Inside a fan's junction box, a pull on the mains cable must not reach the terminals. The box has two bosses, 18 mm apart, with 14 mm deep pilot holes for 3.5 × 16 mm tapping screws. Taking the boss tops as zero, a rib runs between them with its top, 1.3 mm wide, at −4. The cable lies across that rib.

Design the piece that clamps the cable down, for diameters from 6 to 8.5 mm. It sits beside live terminals, so it must insulate and resist fire. The air is up to 60 °C, and the clamp must not go slack. There is open space above and a screwdriver comes from there. We use 30,000 a year.

A small bar under two screws does the job. It has to stay stiff when warm and be flame retardant, so it is injection moulded in PA6-GF30 V0.

The bar is 27 mm long, 9 mm wide and 3.5 mm thick, with rounded ends and two 4 mm holes at 18 mm. Below its middle stands a rib 9 mm long and 1.2 mm deep, narrowing to a blunt edge. It presses into the sheath opposite the box's rib.

Screwed right down, the bar leaves 4 − 1.2 = 2.8 mm, so a 6 mm cable is gripped long before the bar meets the bosses. On an 8.5 mm cable the bar starts 5.7 mm above them, and a 16 mm screw still reaches 16 − 3.5 − 5.7 = 6.8 mm into its hole.

One even thickness keeps the moulding free of sink marks, and slight draft lets it leave the mould.

The part in FreeCAD (millimetres):

```python
"""Cord grip."""

import math

import FreeCAD as App
import Part
from FreeCAD import Vector

GRIP_SPAN = 18
GRIP_T = 3.5

# Slot-shaped grip, drafted 2 degrees: a straight middle and two half cones
r = 9 / 2
r_top = r - GRIP_T * math.tan(math.radians(2))
y_end = GRIP_SPAN / 2

profile = Part.makePolygon([
    Vector(-r, -y_end, 0),
    Vector(r, -y_end, 0),
    Vector(r_top, -y_end, GRIP_T),
    Vector(-r_top, -y_end, GRIP_T),
    Vector(-r, -y_end, 0),
])
middle = Part.Face(profile).extrude(Vector(0, GRIP_SPAN, 0))
end = Part.makeCone(r, r_top, GRIP_T, Vector(0, y_end, 0), Vector(0, 0, 1), 180)
other_end = end.copy()
other_end.rotate(Vector(0, 0, 0), Vector(0, 0, 1), 180)

# Rib under the grip, drafted 25 degrees; the wedge narrows along its Y axis
rib_x = 2 / 2
rib_y = (GRIP_SPAN - 9) / 2
inset = 1.2 * math.tan(math.radians(25))
rib = Part.makeWedge(
    -rib_x, 0, -rib_y, -rib_y + inset, -rib_x + inset,
    rib_x, 1.2, rib_y, rib_y - inset, rib_x - inset,
)
rib.rotate(Vector(0, 0, 0), Vector(1, 0, 0), -90)

grip = middle.multiFuse([end, other_end, rib]).removeSplitter()

holes = [
    Part.makeCylinder(2, GRIP_T + 2, Vector(0, y, -1))
    for y in (-GRIP_SPAN / 2, GRIP_SPAN / 2)
]

result = grip.cut(holes)
Part.show(result)
```
